A brushless motor of 13 mN m and 44,000 rpm needs a pinion on the end of its shaft. Datum: the shaft's upper end, heights measured down from it.

- Shaft: a knurled seat, Ø1.52 mm, from 0 to 1.75 mm; below it the shaft is Ø2 mm, in a ball bearing that starts at 1.9 mm.
- Driven wheel: aluminium, 53 teeth, module 0.3, shifted -0.35, axis 9.6 mm away. It lies 0.3 to 1.2 mm down and can rise by 0.2 mm.
- The finished rotor is pushed up into a blind hole of Ø4.4 mm, pinion first.
- Greased; reverses many times a second.
- 3,000 a year.

A centre distance of 9.6 mm with 53 teeth of module 0.3 leaves 11 for the pinion. Shifted by +0.35, they are all but free of undercut. The tips come to 4.1 mm, which passes the 4.4 mm hole.

The force on a tooth is 13 mN m / 1.65 mm = 7.9 N, about 87 MPa at the root over the wheel's 0.9 mm face. Brass is strong enough for that, needs no hardening, and yields to the knurl when pressed on.

The bore is 1.5 mm, 0.02 mm under the knurled seat. That leaves 0.6 mm of brass between bore and tooth roots. The pinion is 1.75 mm long, the whole seat: this gives the press fit its length and keeps the wheel fully in mesh when it rises. It is turned and hobbed, with no hub or flange.

The model, in build123d:

```python
"""Motor pinion. Its lower end is at z = 0, with Z up; the shaft's upper end, the brief's datum, is at z = 1.75."""

import math
from build123d import *

MESH_1 = (0.3, 11, 53)
PRESSURE_ANGLE, SHIFT = 20, 0.35  # pinions are shifted out, wheels in
BACKLASH = {0.3: 0.02, 0.4: 0.01, 0.5: 0.01}  # by module: what each tooth is thinned by
MOTOR_PINION_L = 1.75
MOTOR_PINION_BORE_D = 1.5
UP = (Align.CENTER, Align.CENTER, Align.MIN)


def polar(r, angle):
    return r * math.cos(angle), r * math.sin(angle)


def tip_d(module, teeth, shift):
    return module * (teeth + 2 + 2 * shift)


def tooth_flank(module, teeth, shift, thinned, tip):
    """(radius, half the tooth's angle) from the root to the tip of an involute tooth."""
    alpha, pitch_r = math.radians(PRESSURE_ANGLE), module * teeth / 2
    base_r, root_r = pitch_r * math.cos(alpha), pitch_r - module * (1.25 - shift)
    half = (module * (math.pi / 2 + 2 * shift * math.tan(alpha)) - thinned) / (2 * pitch_r) + math.tan(alpha) - alpha
    first, last = (math.sqrt((r / base_r) ** 2 - 1) for r in (max(base_r, root_r), tip / 2))
    rolls = [first + (last - first) * math.sqrt(k / 4) for k in range(5)]
    involute = [(base_r * math.hypot(1, t), half - t + math.atan(t)) for t in rolls]
    return [(root_r, half)] * (root_r < base_r) + involute


def gear_outline(module, teeth, shift):
    """A spur gear with a tooth on +X."""
    flank = tooth_flank(module, teeth, shift, BACKLASH[module], tip_d(module, teeth, shift))
    (root_r, _), (tip_r, _), step = flank[0], flank[-1], 2 * math.pi / teeth
    rising, falling = ([polar(r, side * a) for r, a in flank] for side in (-1, 1))
    with BuildLine() as tooth:
        for points in (rising, falling):
            Spline(points[-5:])
            if len(points) > 5:  # radial under the base circle
                Line(points[:2])
        ThreePointArc(rising[-1], (tip_r, 0), falling[-1])
        ThreePointArc(falling[0], polar(root_r, step / 2), polar(root_r, step - flank[0][1]))
    return Face(Wire([edge.rotate(Axis.Z, 360 * k / teeth) for k in range(teeth) for edge in tooth.edges()]))


with BuildPart() as pinion:
    extrude(gear_outline(MESH_1[0], MESH_1[1], SHIFT), MOTOR_PINION_L)
    Cylinder(MOTOR_PINION_BORE_D / 2, MOTOR_PINION_L, align=UP, mode=Mode.SUBTRACT)

result = pinion.part
```
